Between a handbrake lever and the M8 x 1.25 pushrod of its master cylinder goes a fork, which pushes with up to 4,570 N. Taking the cross pin as datum, the lever is 16 mm thick, its rear edge passes 7.7 mm behind the pin, and in use that edge turns from 8° forward of upright to 30° rearward. The pin is 7.95 mm in diameter with room for 32 mm between its head and clip, and the rod's end lies 22 mm behind it, locked by a jam nut that bears on the fork's rear face. At assembly the fork passes through an opening 36 mm wide and 41 mm high, whose top and bottom are half-rounds of 18 mm radius. Make 1,500 a year.

I mill the fork from 6061-T6, ream both pin holes in line at 8 mm, tap it and anodise it. It is 32 mm wide to suit the pin and 19 mm high, so it passes the opening. Its corners come closest: they lie √(16² + (9.5 - 2.5)²) = 17.5 mm from the centres of the half-rounds, which leaves 0.5 mm.

The slot is 17 mm, which leaves the lever 0.5 mm on each side and the jaws 7.5 mm thick. Bearing on the pin holes is 4,570/(2 × 7.5 × 8) = 38 MPa. At full pull the lever's edge reaches 7.7/cos 30° + 9.5 × tan 30° = 14.4 mm behind the pin at the top of the jaws, so a slot 22 mm deep clears it. The slot's inner corners have a 4.5 mm radius for the cutter.

Behind the slot are 13.5 mm of thread, more than one and a half diameters, as the thread is in aluminium. The body tapers to a nose 19 mm wide and 13.5 mm high, which is enough for the jam nut to bear on.

The part in build123d (millimetres):

```python
"""Clevis."""

from build123d import *

PIN_D = 8
CLEVIS_W, CLEVIS_H, CLEVIS_L, SLOT_W, SLOT_L, SLOT_R = 32, 19, 35.5, 17, 22, 4.5
NOSE_L, NOSE_TIP, NOSE, NOSE_ANGLE = 11, 13.5, (19, 16, 6), 30
ROD_THREAD = 8


def outline(*corners):
    """A polygon; a third number is that corner's radius."""
    with BuildSketch() as sketch:
        Polygon(*[corner[:2] for corner in corners], align=None)
        for x, y, *radius in corners:
            if radius:
                fillet(sketch.vertices().sort_by_distance((x, y, 0))[0], radius[0])
    return sketch.sketch


def mirrored(*corners):
    """The corners of one half, followed by those across the x axis."""
    return [*corners, *[(x, -y, *radius) for x, y, *radius in reversed(corners) if y]]


def clevis_side():
    half = CLEVIS_H / 2
    return outline(*mirrored((-half, half, 9), (CLEVIS_L - NOSE_L, half, 3), (CLEVIS_L, NOSE_TIP / 2)))


def clevis_nose():
    with BuildSketch() as nose:
        RectangleRounded(*NOSE)
    return nose.sketch


def clevis_slot():
    with BuildSketch() as slot:
        RectangleRounded(2 * SLOT_L, SLOT_W, SLOT_R)
    return slot.sketch


with BuildPart() as clevis:
    with BuildSketch(Plane.XZ):
        add(clevis_side())
        Circle(PIN_D / 2, mode=Mode.SUBTRACT)
    extrude(amount=CLEVIS_W / 2, both=True)
    with BuildSketch(Plane.YZ.offset(CLEVIS_L)):
        add(clevis_nose())
    extrude(amount=-2 * CLEVIS_L, taper=-NOSE_ANGLE, mode=Mode.INTERSECT)
    extrude(clevis_slot(), amount=CLEVIS_H, both=True, mode=Mode.SUBTRACT)
    with Locations(Plane.YZ.offset(CLEVIS_L)):
        Hole(ROD_THREAD / 2, CLEVIS_L - SLOT_L + 1)

result = clevis.part
```
